We need the insulating support for the live bus bars of an indoor 230 V panelboard, 6,000 a year. Three lie end to end, at 101.6 mm pitch, on a flat sheet 130 wide. Heights are from that sheet, x and y from the part's centre.

- Two copper bars, 20 x 5, run along y at x = ±35, with their backs at 3.
- Four straps, 12 wide and 2.5 thick, cross at y = ±12.7 and ±38.1, with their backs at 31.2. A 3.5 x 16 tapping screw holds each at x = 0.
- At each of these y, one bar or the other has a screw whose tip stands 1.3 behind it.
- The pan below has M4 threads on 110 x 60.
- Breakers begin at x = ±27, backs at 16.2.

Neighbouring straps are on opposite wires, so screen the gaps. Breaker fins, 47 high, do so beyond x = ±15. A fault peaks at 17 kA in the bars.

The part seats two bars and four straps at set heights and screens opposite wires. I injection mould it in PBT-GF30 V0, which insulates, resists flame and makes seats, posts and ribs one piece.

A 3 mm floor sets the bars' height, in troughs 20.8 wide. The outer walls, 2.6 thick, stop 0.4 under the breakers. A fault drives the bars apart with 2e-7 x 17,000² x 0.1016 / 0.07 = 84 N. At the bar's front edge, 5 mm up, that bends a wall with 420 N·mm / 112 mm³ = 4 MPa.

Ribs between the straps rise to 48, just above the breakers' fins, and overlap them by 9. Posts of 8 mm carry the straps, with pilots 15 deep for 13.5 of screw. Cores from below keep the posts from being solid lumps, and a spine braces them. Pits 1.7 deep clear the screw tips. Both bars have one at every strap, so either can feed it.

The model, in CadQuery:

```python
"""Bus support. Two troughs for the bars, a post under each of four straps, and ribs between them."""

import cadquery as cq

SHEET = 1.5
DRAFT = 0.5
SIDES = (-1, 1)
M5 = 5
POLE_PITCH = 25.4
BRANCH_Z = 26
PAN_Z = 7.5
PAN_TOP = PAN_Z + SHEET
FIBRE_T = 0.8
SUPPORT_W, SUPPORT_L, SUPPORT_FLOOR, SUPPORT_RIB_H, SUPPORT_HOLES = 124, 4 * POLE_PITCH, 3, 48, (110, 60)
SUPPORT_HOLE, SUPPORT_RIB_T = 5, 2.4
PILLAR_D, PILLAR_CORE, PILLAR_PILOT, PILOT_DEPTH = 8, 3.8, 2.8, 15
SUPPORT_Z = PAN_TOP + FIBRE_T
BUS_X = 35
BUS_W = 20
STRAP_T = 2.5
STRAP_TOP = 43.5


def dished(d, places, depth, draft, r):
    """Drafted pins with rounded edges at the end, for cored pockets."""
    pins = cq.Workplane("XY").pushPoints(places).circle(d / 2).extrude(depth, taper=draft)
    return pins.faces(">Z").edges().fillet(r)


def round_roots(body, r):
    """Fillets all that stands on the floor of the part."""
    floor = body.faces("|Z").filter(lambda f: abs(f.Center().z - SUPPORT_FLOOR) < 0.01).val()
    return body.newObject([edge for root in floor.innerWires() for edge in root.Edges()]).fillet(r)


long, post_top = SUPPORT_L - 0.4, STRAP_TOP - STRAP_T - SUPPORT_Z
posts = [(0, (k - 1.5) * POLE_PITCH) for k in range(4)]
floor_plane = cq.Workplane("XY", origin=(0, 0, SUPPORT_FLOOR))

base = cq.Sketch().rect(SUPPORT_W, long).vertices().fillet(3).reset()
support = cq.Workplane("XY").placeSketch(base).extrude(SUPPORT_FLOOR, taper=1)

# the breakers' line ends lie just over these walls
walls = (
    floor_plane.pushPoints([(i * (BUS_X + BUS_W / 2 + 1.7), 0) for i in SIDES])
    .rect(2.6, long - 2)
    .extrude(BRANCH_Z - SUPPORT_Z - 0.4 - SUPPORT_FLOOR, taper=DRAFT)
)
ribs = (
    floor_plane.pushPoints([(0, y) for y in (2 - long / 2, -POLE_PITCH, 0, POLE_PITCH, long / 2 - 2)])
    .rect(2 * BUS_X - BUS_W - 0.8, SUPPORT_RIB_T)
    .extrude(SUPPORT_RIB_H - SUPPORT_FLOOR, taper=DRAFT)
)
# a spine braces posts and ribs
spine = (
    floor_plane.rect(2.2, long - 3)
    .extrude(post_top - 8 - SUPPORT_FLOOR, taper=DRAFT)
    .faces(">Z")
    .edges()
    .fillet(0.6)
)
pillars = floor_plane.pushPoints(posts).circle(PILLAR_D / 2).extrude(post_top - SUPPORT_FLOOR, taper=DRAFT)
support = support.union(walls).union(ribs).union(spine).union(pillars)

uprights = support.edges().filter(
    lambda e: abs(e.positionAt(0.5).x) <= 1.5 and abs(e.tangentAt(0.5).z) > 0.9
)
support = uprights.fillet(1)
support = round_roots(support, 0.6)

pilots = dished(PILLAR_PILOT, posts, PILOT_DEPTH, DRAFT, 0.8).mirror("XY").translate((0, 0, post_top))
cores = dished(PILLAR_CORE, posts, post_top - PILOT_DEPTH - SUPPORT_FLOOR, DRAFT, 1)
# for the screws' tips
tips = (
    dished(M5 + 1.5, [(i * BUS_X, y) for i in SIDES for _, y in posts], SUPPORT_FLOOR - 1.3, 3, 0.5)
    .mirror("XY")
    .translate((0, 0, SUPPORT_FLOOR))
)
holes = cq.Workplane("XY").rarray(*SUPPORT_HOLES, 2, 2).circle(SUPPORT_HOLE / 2).extrude(SUPPORT_RIB_H)

result = support.cut(pilots).cut(cores).cut(tips).cut(holes)
```
